- Carries the rotor of a wheel motor and drives its planetary gear: 5.7 N m peak, 2,440 rpm.
- Positions run outward from the motor's mounting face, in mm:
  - 12 to 18: rear ball bearing, bore 12, which must slide on the shaft against a 1.5 mm wave spring.
  - 20.5 to 22: encoder ring, bore 17, bonded.
  - 38.5 to 41: brake disc with a 25 mm square hole, 2.5 N m. The brake body round it has a 34 mm bore.
  - 53 to 78: magnet rotor, bore 51, bonded.
  - 87 to 96: front ball bearing, bore 15, which locates the shaft.
  - 108 to 118.4: three planets of 54 teeth, module 1, profile shift -0.3, on a 33 mm radius.
- The front bearing goes on over the gear end. Rear bearing and brake are slid on together, unseen.
- 80 a year, in a sealed hub. The gear is greased, the brake's room is dry.

A 33 mm centre distance with 54-tooth planets leaves 12 teeth for the sun. Its root is only 10.1 mm across, too thin to bore for a shaft, so the teeth are hobbed on the shaft itself. A profile shift of +0.3 avoids undercut. The tips measure 14.6 mm, so the 15 mm bearing passes over them.

I turn it from 42CrMo4, mill the square, hob, harden and grind. A 10 mm neck behind the teeth lets the hob run out. At peak torque it sees 16T/πd³ = 29 MPa. The front journal ends at the neck, at 96.5 mm, and the bearing is pressed on over that end with 0.01 mm of interference. A sharp edge there would scrape the bearing's bore, so a 0.4 mm chamfer leads it on. The chamfer begins at 96.1 mm, and the journal still carries the bearing's full width. The teeth begin with the same chamfer, which costs only their tips up to 0.4 mm of contact.

The brake's square is 25 mm across flats, cut from a 32 mm diameter that passes the brake's 34 mm bore. Its corners rise on a 7 mm cone, which centres the loose disc before the rear journal reaches its bearing. A 55 mm flange sets the rotor's position, and a 50.95 mm seat leaves a gap for the adhesive.

CAD program (CadQuery, mm):

```python
"""Rotor shaft."""

import math
import cadquery as cq

LEAD_IN = 0.4  # chamfer on turned edges; at the neck it leads the front bearing onto its journal
JOURNAL_FIT = 0.01
BOND_GAP = 0.05  # for retaining compound
MODULE = 1
SUN_TEETH = 12
SUN_SHIFT = 0.3
BACKLASH = 0.08
GEAR_Z = 107
RING_W = 13
SQUARE_AF, SQUARE_D, SQUARE_Z = 25, 32, (27, 45)  # on the rotor shaft; the brake's disc slides on it
SQUARE_LEAD = 7  # its corners rise on a cone, which centres the disc before the journal reaches its bearing
END_WALL_Z = 18
STATOR_Z = 54
CARRIER_Z = 87
ROTOR_SPRING_L = 1.5  # a wave spring preloads the rotor's bearings; the rear journal slides
MAGNET_BORE = 17
ROTOR_SHAFT = dict(start=11.5, outside=[(12 - JOURNAL_FIT, END_WALL_Z + ROTOR_SPRING_L), (MAGNET_BORE - BOND_GAP, 22), (24, SQUARE_Z[0]), (SQUARE_D, STATOR_Z - 4), (55, STATOR_Z - 1), (51 - BOND_GAP, STATOR_Z + 24),
                                        (19, CARRIER_Z), (15 + JOURNAL_FIT, CARRIER_Z + 9.5), (10, GEAR_Z + 1), (MODULE * (SUN_TEETH + 2 + 2 * SUN_SHIFT), GEAR_Z + RING_W)],
                   cones=[(SQUARE_D, SQUARE_Z[0], SQUARE_LEAD)])


def polar(radius, angle):
    return radius * math.cos(math.radians(angle)), radius * math.sin(math.radians(angle))


def half_section(start, outside, cones=()):
    """(radius, z) round a solid turned piece, with its edges broken. cones: (diameter, z, length) of shoulders that slope."""
    corners, points = [], []
    begin = start
    for d, end in outside:
        corners += [(d / 2, begin), (d / 2, end)]
        begin = end
    corners += [(0, begin), (0, start)]
    for d, z, length in cones:
        corners[corners.index((d / 2, z))] = (d / 2, z + length)
    for before, here, after in zip(corners[-1:] + corners, corners, corners[1:] + corners[:1]):
        come, go = cq.Vector(here) - cq.Vector(before), cq.Vector(after) - cq.Vector(here)
        size = min(LEAD_IN, 0.4 * come.Length, 0.4 * go.Length)
        if here[0] and come.cross(go).z > 0 and size > 0.15:
            points += [(cq.Vector(here) - come.normalized() * size).toTuple()[:2], (cq.Vector(here) + go.normalized() * size).toTuple()[:2]]
        else:
            points.append(here)
    return points


def tooth_flank(teeth, shift, thicker, root, tip):
    """(radius, half angle in degrees) up an involute flank of 20 degrees, from a root inside the base circle."""
    base, involute = MODULE * teeth / 2 * math.cos(math.radians(20)), lambda a: math.tan(a) - a
    half = (math.pi / 2 + 2 * shift * math.tan(math.radians(20)) + thicker / MODULE) / teeth + involute(math.radians(20))
    return [(r, math.degrees(half - involute(math.acos(min(base / r, 1))))) for r in (root, base, (base + tip) / 2, tip)]


def gear_outline(plane, teeth, flank):
    """A tooth stands on +x."""
    outline = plane.moveTo(*polar(flank[0][0], -flank[0][1]))
    for k in range(teeth):
        turn = 360 * k / teeth
        rise, fall = ([polar(r, turn + side * a) for r, a in flank] for side in (-1, 1))
        outline = (
            outline.lineTo(*rise[1])
            .threePointArc(rise[2], rise[3])
            .lineTo(*fall[3])
            .threePointArc(fall[2], fall[1])
            .lineTo(*fall[0])
        )
        if k < teeth - 1:
            outline = outline.lineTo(*polar(flank[0][0], turn + 360 / teeth - flank[0][1]))
    return outline.close()


def hobbed(blank, teeth, shift, z0, z1):
    """Cuts the tooth gaps."""
    pitch_r = MODULE * (teeth / 2 + shift)
    flank = tooth_flank(teeth, shift, -BACKLASH, pitch_r - 1.25 * MODULE, pitch_r + MODULE + 0.05)
    plane = cq.Workplane("XY", origin=(0, 0, z0)).circle(pitch_r + 3)
    return blank.cut(gear_outline(plane, teeth, flank).extrude(z1 - z0))


shaft = cq.Workplane("XZ").polyline(half_section(**ROTOR_SHAFT)).close().revolve(360, (0, 0), (0, 1))
flats = (
    cq.Workplane("XY", origin=(0, 0, SQUARE_Z[0]))
    .rect(2 * SQUARE_D, 2 * SQUARE_D)
    .rect(SQUARE_AF, SQUARE_AF)
    .extrude(SQUARE_Z[1] - SQUARE_Z[0])
)
shaft = shaft.cut(flats)
shaft = hobbed(shaft, SUN_TEETH, SUN_SHIFT, GEAR_Z + 1, GEAR_Z + RING_W)

result = shaft
```
